After assembly, each servo rotor is balanced by removing metal near both ends of its core. Please design what the balancing machine cuts into: one at each end, 120,000 a year.

Datum is the core's end face, z outward, on the axis.
- Shaft seat: 14.97 mm across.
- Magnets end at this face. Their backs are at radius 11.15 and their crowns at 14.15, and they must not be cut or magnetically bridged.
- At the front end, a 19 mm shaft collar covers the middle of the outer face, starting at z = 2.
- At the rear, fixed plastic stands in to radius 13.1 from z = 0.8, and resin closes over at z = 3.

It has to allow up to 4 g mm of correction in each plane. Speed is 6000 rpm, temperature about 100 °C.

Steel would short the magnets' ends, and aluminium is too light to give much correction in this room. Brass C260 is non-magnetic, weighs 8.5 g/cm³ and blanks cleanly, so the part is a plain ring, pierced and blanked in one stroke.

It is 2 mm thick, to fill the space under the collar. The outside is 24.6 mm, which clears the plastic by 0.8 mm and still overlaps the magnets' ends by 1.15 mm.

The collar leaves only 2.8 mm of the front face free, so the rim is the place to cut, from the side. A groove 1.6 mm wide and 1.8 mm deep over a quarter turn removes 0.0085 × 1.6 × (12.3³ − 10.5³)/3 × 1.41 = 4.5 g mm. It leaves 0.4 mm of brass next to the magnets and 3 mm round the shaft.

CAD program (CadQuery, mm):

```python
"""Balance ring. It closes an end of the core. With a half key in the shaft, the balancing machine mills its rim from the side, clear of collar and magnets:
1.6 wide from its free face, 1.8 deep, over a quarter turn at most."""

import cadquery as cq

CORE_BORE = 15
END_RING_D, END_RING_T = 24.6, 2
bore = CORE_BORE
outside = END_RING_D
height = END_RING_T

result = cq.Workplane("XY").circle(outside / 2).circle(bore / 2).extrude(height)
```
